A guide robot's arm hangs on a shaft that sticks out of its torso. This part holds the shaft's outer bearing. Positions count from the shaft's axis.

- Bearing: 25 x 37 x 7 mm, with a flange of 40 x 1.5 mm on the outer side. Radial load up to 600 N.
- It stands on four spacers, 10 mm across, at the corners of a 70 mm square. M4 screws run through them into the torso's frame.
- Inner side: a ring-shaped angle sensor, 38 mm across, held by two M2 screws 24 mm to the left and right.
- Outer side: a round cover, 76 mm across, held by three 2.9 mm screws from behind on a 30 mm radius, one straight up and the others 120 degrees apart.
- A 9 mm cable loom passes 33 mm below the axis in a split grommet for an 18 mm hole. It must go in with its plugs on.
- 20 a year.

Everything here meets one flat part from two sides, so a plate does the job: 6 mm aluminium 6061-T6, laser-cut, then drilled, with the bearing's seat bored.

The thickness follows from the bearing. Behind its flange the ring is 5.5 mm wide, so all of it sits in the plate. The seat is 36.99 mm for a light press, with a lead-in at both mouths. At 600 N, the pressure on the seat is only 600 / (37 x 5.5) = 3 MPa.

The plate is 82 mm wide, which leaves 6 mm from the corner screws' centres to the edge. It reaches 48 mm below the axis, to take in the loom's hole. A 10 mm slit opens that hole downward, so the 9 mm loom slides in sideways and its plugs never have to pass. The sensor's two M2 holes are tapped straight into the plate.

The model, in build123d:

```python
"""Outrigger."""

import math
from collections import namedtuple
from build123d import *

PITCH = {2: 0.4, 2.5: 0.45, 3: 0.5, 4: 0.7, 5: 0.8, 6: 1.0, 8: 1.25}
CLEARANCE = {2: 2.4, 2.5: 2.9, 3: 3.4, 4: 4.5, 5: 5.5, 6: 6.6, 8: 9}
SUNK_HEAD, SUNK_DEEPER = 6.72, 0.3  # ISO 10642 M3, and how far it lies under the face
DRILL_POINT = 118
RING_PRESS, SEAT_PRESS, SEAT_LEAD_IN = 0.005, 0.01, 0.3  # bearings sit on k5 journals; the thin ones, with C3 play, in K7 seats, those of axles and shoulders in M7
Race = namedtuple("Race", "bore outside width flange flange_t")
AXLE_BEARING = Race(15, 35, 11, 0, 0)  # 6202
PITCH_BEARING = Race(25, 37, 7, 40, 1.5)  # F6805
Sensor = namedtuple("Sensor", "bore d height ears")  # hollow-shaft potentiometers
LARGE_POT = Sensor(25, 38, 7, 24)
DECK_T = 6
OUTRIGGER = 82
OUTRIGGER_BOLTS = 70
LOOM_D = 9
LOOM_HOLE = 18
LOOM_DROP = (46, 33)
BOSS_SCREW_R = 30


def sin(degrees):
    return math.sin(math.radians(degrees))


def cos(degrees):
    return math.cos(math.radians(degrees))


def tan(degrees):
    return math.tan(math.radians(degrees))


def polar(r, degrees):
    return r * cos(degrees), r * sin(degrees)


def grid(w, h, centre=(0, 0)):
    """The corners of a rectangle, or the ends of a line if one size is 0."""
    return sorted({(centre[0] + i * w / 2, centre[1] + j * h / 2) for i in (-1, 1) for j in (-1, 1)})


Bore = namedtuple("Bore", "at along d depth kind")


def through(t, points, d, kind="clear"):
    """Holes through a plate whose middle is z = 0."""
    return [Bore((x, y, t / 2), (0, 0, -1), d, t, kind) for x, y in points]


def for_screws(t, points, size):
    return through(t, points, CLEARANCE[size])


def core_depth(hole):
    """How deep the tap drill goes in a blind hole."""
    return hole.depth + 3 * PITCH[hole.d]


def drills(holes):
    """What these holes take out of a piece."""
    out = []
    for hole in holes:
        plane = Plane(hole.at, z_dir=hole.along)
        out.append(Solid.make_cylinder(hole.d / 2, hole.depth + (1 if hole.kind in ("blind", "dowel") else 1.01), plane.offset(-1)))
        if hole.kind == "dowel":
            out.append(Solid.make_cone(hole.d / 2, 0, hole.d / 2 / tan(DRILL_POINT / 2), plane.offset(hole.depth)))
        if hole.kind == "seat":
            for mouth in (plane, Plane(plane.offset(hole.depth).origin, z_dir=-plane.z_dir)):
                out.append(Solid.make_cone(hole.d / 2 + SEAT_LEAD_IN + 1, hole.d / 2 + SEAT_LEAD_IN - 1, 2, mouth.offset(-1)))
        if hole.kind == "sunk":
            mouth = SUNK_HEAD / 2 + SUNK_DEEPER
            out.append(Solid.make_cone(mouth + 1, 1, mouth, plane.offset(-1)))
        if hole.kind == "blind":
            r = (hole.d - PITCH[hole.d]) / 2
            out.append(Solid.make_cylinder(r, core_depth(hole), plane))
            out.append(Solid.make_cone(r, 0, r / tan(DRILL_POINT / 2), plane.offset(core_depth(hole))))
    return out


def seat_d(race):
    return race.outside - (SEAT_PRESS if race in (AXLE_BEARING, PITCH_BEARING) else RING_PRESS)


def bearing_seat(t, race, centre=(0, 0)):
    return through(t, [centre], seat_d(race), "seat")


def blended(corners, plane=Plane.XY):
    """The face inside corners (x, y, blend radius)."""
    points, edges, ends = [Vector(x, y) for x, y, _ in corners], [], []
    for k, (p, (_, _, r)) in enumerate(zip(points, corners)):
        back, on = (points[k - 1] - p).normalized(), (points[(k + 1) % len(points)] - p).normalized()
        half = back.get_angle(on) / 2
        ends.append((p + back * (r / tan(half)), p + on * (r / tan(half))))
        if r:
            edges.append(Edge.make_three_point_arc(ends[-1][0], p + (back + on).normalized() * (r / sin(half) - r), ends[-1][1]))
    edges += [Edge.make_line(a[1], b[0]) for a, b in zip(ends, ends[1:] + ends[:1])]
    return plane * Face(Wire.combine(edges)[0])


def oblong(x0, x1, y0, y1, r=0):
    return blended([(x0, y0, r), (x1, y0, r), (x1, y1, r), (x0, y1, r)])


BOSS_SCREWS = [polar(BOSS_SCREW_R, a) for a in (-30, 90, 210)]


def loom_notch(z):
    """A grommet's hole with a slit downward, so that the loom is laid in with its plugs on."""
    with BuildSketch() as notch:
        with Locations((0, z)):
            Circle(LOOM_HOLE / 2)
            Rectangle(LOOM_D + 1, 40, align=(Align.CENTER, Align.MAX))
    return notch.face()


def pot_bolts(pot):
    return grid(2 * pot.ears, 0)


OUTRIGGER_HOLES = (bearing_seat(DECK_T, PITCH_BEARING) + for_screws(DECK_T, grid(OUTRIGGER_BOLTS, OUTRIGGER_BOLTS), 4) + for_screws(DECK_T, BOSS_SCREWS, 3)
                   + through(DECK_T, pot_bolts(LARGE_POT), 2, "tap"))
outline = oblong(-OUTRIGGER / 2, OUTRIGGER / 2, -LOOM_DROP[1] - LOOM_HOLE / 2 - DECK_T, OUTRIGGER / 2, 7)
t = DECK_T
holes = OUTRIGGER_HOLES
windows = [loom_notch(-LOOM_DROP[1])]

with BuildPart() as flat:
    with BuildSketch():
        add(outline)
        if windows:
            add(windows, mode=Mode.SUBTRACT)
    extrude(amount=t / 2, both=True)
    add(drills(holes), mode=Mode.SUBTRACT)

result = flat.part
```
